Air has to enter low on both flanks of an indoor robot, through a neat dark inlay that keeps fingers out.

The inlay fills an upright slot with round ends, 16.8 x 78.8 mm, in a 3 mm ABS cover. The slot's centre is 141 mm above the floor. The cover's surface bulges: it lies 231.5 mm from the robot's middle plane at height 80 and 237.5 mm at height 160. The cover ends 2 mm forward of the slot's centreline, so the front part of the inlay has no cover to be fixed to.

A sliding bumper passes over the outside with only 0.5 mm of room, which shrinks to 0.4 mm when it is pushed right in, so nothing may stand proud of the surface. No fastener may show. The load is a thumb's push during cleaning. We need 6,000 a year, the same piece for left and right.

With as little as 0.4 mm under the moving bumper, the face must follow the cover's bulge exactly and lie flush. That calls for a moulded piece, and black ABS bonds well to the cover.

The face is 16 x 78 mm, which leaves 0.4 mm all round in the slot, less the draft. Behind the cover a flange 1.5 mm thick reaches 5 mm further on every side. It hides the slot's edge and carries the glue, which takes the thumb's push.

The front part has no cover to be glued to, so it must be stiff by itself. I make it a shallow tub with a 2 mm face and 2 mm side walls.

Nine openings of 8 x 3 mm at a 7 mm pitch give at least 205 mm² of inlet. At barely over 3 mm high they admit no finger, and bars of nearly 4 mm remain between them.

Straight side walls, hollow and openings would drag in the mould. They have 1° of draft, widening inward, and so has the flange's edge; the side walls stay 2 mm thick. The draft starts just outside the crest of the bulge. From there to the flange at the slot's low end is 6.5 mm, which adds 0.11 mm a side, and the gap in the slot is still 0.29 mm at that tightest place.

The part in CadQuery (millimetres):

```python
"""Side vent."""

import math
import cadquery as cq

WALL = 3
BOND = 0.1  # glue line
FAR = 300  # beyond the skin on every side
SKIRT_LINE = [(219, 18), (234, 80), (240, 160), (234.5, 230)]  # radius, height
FLANK_SINK = 2.5
FLANK_DRAFT = 0.8
VENT_W, VENT_L, VENT_Z = 16, 78, 141
INLAY_RIM, INLAY_T = 5, 1.5  # flange behind the cover
DRAFT, DRAW = 1, (238, 228)  # the piece widens inward, from just outside the bulge to behind the flange


def tan(degrees):
    return math.tan(math.radians(degrees))


def flank_form(inset=0):
    """The skirt's section at its seam, run out along y and narrowing both ways by its draft."""
    sections = []
    for y in (-FAR, 0, FAR):
        line = [(r - inset - FLANK_SINK - abs(y) * tan(FLANK_DRAFT), z) for r, z in SKIRT_LINE]
        sections.append(
            cq.Workplane("XZ", origin=(0, y, 0))
            .moveTo(0, line[0][1])
            .lineTo(*line[0])
            .spline(line[1:], includeCurrent=True)
            .lineTo(0, line[-1][1])
            .close()
            .val()
        )
    return cq.Workplane(obj=cq.Solid.makeLoft(sections, True))


def widening(x):
    """What the draft adds a side, at a distance from the robot's middle plane."""
    return (DRAW[0] - x) * tan(DRAFT)


def side_slot(length, width, z, grow=0):
    """An upright slot with round ends in one flank, with draft."""
    sections = []
    for x in DRAW:
        more = 2 * (grow + widening(x))
        sections.append(
            cq.Workplane("YZ", origin=(x, 0, z)).slot2D(length + more, width + more, 90).val()
        )
    return cq.Workplane(obj=cq.Solid.makeLoft(sections, True))


def inlay(length, width, z):
    """A piece that fills a slot in the flank, flush, with a flange behind the covers."""
    face, rim, hollow = [side_slot(length, width, z, grow) for grow in (0, INLAY_RIM, -2)]
    flange = rim.intersect(flank_form(WALL + BOND)).cut(flank_form(WALL + BOND + INLAY_T))
    plug = face.intersect(flank_form()).cut(flank_form(WALL + 1))
    return flange.union(plug).cut(hollow.intersect(flank_form(2)))


vent = inlay(VENT_L, VENT_W, VENT_Z)  # the bumper slides over it

outer, inner = [
    cq.Sketch().rect(8 + 2 * more, 3 + 2 * more).vertices().fillet(1.2 + more)
    for more in (widening(x) for x in DRAW)
]
opening = (
    cq.Workplane("YZ", origin=(DRAW[0], 0, 0))
    .placeSketch(outer, inner.moved(cq.Location((0, 0, DRAW[1] - DRAW[0]))))
    .loft(ruled=True)
)
for z in range(VENT_Z - 28, VENT_Z + 29, 7):  # air inlet
    vent = vent.cut(opening.translate((0, 0, z)))

result = vent
```
